This is the upright plate of a straight monorail beam that carries a driven hoist. Measure from its lower corner at the end that meets the curve.

- Length 2,000; the two flanges it stands between leave 134 of height.
- Load: 3.2 kN anywhere along the beam, which hangs from posts 900 apart.
- It holds three steel switch flags, each by two M6 bolts 120 apart. The flags' middles are 790 and 1,380 along at a height of 115, and 1,745 along at a height of 87.
- Each flag must slide 30 either way on site.
- Damp air over coating tanks.
- 60 a year.

Shear is small: 3,200 N over 134 x 6 mm is 4 MPa. So 6 mm S235 is chosen as a plate that welds well to both flanges and stays flat under the flag bolts, not for strength.

The flags need adjustment, so each bolt gets a slot instead of a hole. A slot 6.6 wide and 66.6 long lets an M6 bolt move 30 each way. With bolts 120 apart, 53 mm of plate stays between the two slots of a flag.

The outline and all six slots are cut by laser in one go, which holds the flags' heights without any marking out. The plate is then welded into the beam and painted with it.

The model, in FreeCAD:

```python
"""Straight web."""

import FreeCAD as App
import Part
from FreeCAD import Vector

BEAM_Z = 1525  # underside of the beam
BEAM_H = 150
FLANGE_T = 8
WEB_T = 6
RUNWAY_Z = BEAM_Z + FLANGE_T
WEB_H = BEAM_H - 2 * FLANGE_T
CURVE_X = 10
STRAIGHT = 2000
FLAG_L = 220
FLAG_PITCH = 120
FLAG_SET = 30
STATION_X, STATION_Z = (-780, -1370), 1648  # on both straights
END_RUN, END_Z = 170, 1620  # END_RUN: from the end limit to the buffer; the carrier stops within 131
TROLLEY_X = -70
TRAVEL = 1600
END_PITCH = 250
CLEAR = {3: 3.4, 4: 4.5, 5: 5.5, 6: 6.6, 8: 9, 10: 11, 12: 13.5}
FLAGS = [(x, STATION_Z) for x in STATION_X] + [(TROLLEY_X - TRAVEL + END_RUN - (END_PITCH + FLAG_L) / 2, END_Z)]
SIDES = (-1, 1)


def slot(width, length, x, z):
    r = width / 2
    h = length / 2 - r
    y = -30
    a, b = Vector(x - h, y, z - r), Vector(x + h, y, z - r)
    c, d = Vector(x + h, y, z + r), Vector(x - h, y, z + r)
    wire = Part.Wire([
        Part.LineSegment(a, b).toShape(),
        Part.Arc(b, Vector(x + h + r, y, z), c).toShape(),
        Part.LineSegment(c, d).toShape(),
        Part.Arc(d, Vector(x - h - r, y, z), a).toShape(),
    ])
    return Part.Face(wire).extrude(Vector(0, 60, 0))


FLAG_SCREWS = [(x * FLAG_PITCH / 2, 0) for x in SIDES]

web = Part.makeBox(STRAIGHT, WEB_T, WEB_H, Vector(-STRAIGHT, -WEB_T / 2, 0))
web = web.cut([
    slot(CLEAR[6], 2 * FLAG_SET + CLEAR[6], x - CURVE_X + along, z - RUNWAY_Z)
    for x, z in FLAGS
    for along, _ in FLAG_SCREWS
])

result = web
Part.show(result)
```
